- Anchors a measuring cord at the tip of a gloved finger. 60 a year.
- Datum: the finger's end joint, on the finger's axis.
- Fingertip in its knitted sleeve: 19.7 mm across, with a round end 26.4 mm beyond the joint.
- The joint bends by 80° toward the palm and must stay free to do so.
- Cord: 0.7 mm thick, arriving along the finger's back from a guide about 13 mm above the axis. It pulls toward the hand with up to 5 N. Its end is tied by hand in a knot 2.6 mm across, and is retied when the glove is adjusted.
- Bending this joint should draw the cord clearly.
- Worn indoors at 10 to 35 °C, against cloth and other fingers.

The cord pulls the cap onto the finger, so a thimble with a close bore is enough: 19.8 mm over the 19.7 mm sleeve, with a little glue against twisting off. The wall is 1.3 mm.

The mouth starts 6 mm beyond the joint. On the palm side it is cut back along a plane through the joint at half the 80° bend, which takes 3.4 mm off the edge and leaves the crease free.

The cord's eye stands 6.5 mm above the wall, 17.7 mm from the finger's axis. That gives the cord more lever at the joint than an eye on the wall would, and leaves room to tie. Its 1.6 mm bore stops the 2.6 mm knot. At the foot, 5 N × 6.5 mm on a section 5.2 × 5 mm makes 1.5 MPa, and 2.5 mm fillets spread it.

I print it in PLA, mouth down. The eye then starts on the bed, and the roof inside is a cone that needs no support.

The model, in CadQuery:

```python
"""Finger cap."""

import math
import cadquery as cq

LEAD_IN = 0.4
CAPS = {"Thumb cap": (25.1, 27), "Finger cap": (22.4, 23), "Little cap": (20, 21)}  # diameter, length
CAP_WALL, CAP_ROOF = 1.3, 55  # the roof inside turns into a cone at this angle
CAP_START, END_BEND = 6, 80  # from the end joint to the mouth, whose palm side is cut back to the crease of that joint's full bend
EYE_W, EYE_LENGTH, EYE_HEIGHT, EYE_BORE, EYE_BLEND = 5.2, 5, 6.5, 1.6, 2.5


def polar(radius, degrees):
    return radius * math.cos(math.radians(degrees)), radius * math.sin(math.radians(degrees))


def cap(diameter, length, eye=0):
    """A thimble, mouth at z = 0, with its eye on +y, so many degrees round from the finger's back."""
    outer, bore, nose = diameter / 2, diameter / 2 - CAP_WALL, 0.4 * diameter
    dome, roof = length - bore - 2 * CAP_WALL, length - CAP_WALL

    def on_dome(degrees):
        x, y = polar(bore, degrees)
        return x, y + dome

    shoulder = on_dome(CAP_ROOF)
    apex = shoulder[0] - (roof - shoulder[1]) * math.tan(math.radians(CAP_ROOF - 1))
    nose_x, nose_y = polar(nose, 45)
    thimble = (
        cq.Workplane("XZ")
        .moveTo(bore, dome)
        .lineTo(bore, LEAD_IN)
        .lineTo(bore + LEAD_IN, 0)
        .lineTo(outer, 0)
        .lineTo(outer, length - nose)
        .threePointArc((outer - nose + nose_x, length - nose + nose_y), (outer - nose, length))
        .lineTo(0, length)
        .lineTo(0, roof)
        .lineTo(apex, roof)
        .lineTo(*shoulder)
        .threePointArc(on_dome(CAP_ROOF / 2), (bore, dome))
        .close()
        .revolve(360, (0, 0), (0, 1))
    )

    # relief for the crease
    relief = (
        cq.Workplane("XY", origin=(0, 0, -CAP_START))
        .transformed(rotate=(-END_BEND / 2, 0, 0))
        .rect(2 * length, 2 * length)
        .extrude(-length)
        .rotate((0, 0, 0), (0, 0, 1), eye)
    )

    eye_y = outer + EYE_HEIGHT
    lug = (
        cq.Workplane("XY")
        .moveTo(-EYE_W / 2, outer - CAP_WALL / 2)
        .lineTo(EYE_W / 2, outer - CAP_WALL / 2)
        .lineTo(EYE_W / 2, eye_y)
        .threePointArc((0, eye_y + EYE_W / 2), (-EYE_W / 2, eye_y))
        .close()
        .moveTo(0, eye_y)
        .circle(EYE_BORE / 2)
        .extrude(EYE_LENGTH)
    )

    return (
        thimble.cut(relief)
        .union(lug)
        .edges("|Z")
        .filter(lambda e: bore < e.Center().y < outer)
        .fillet(EYE_BLEND)  # the eye's foot
    )


result = cap(*CAPS["Finger cap"])
```
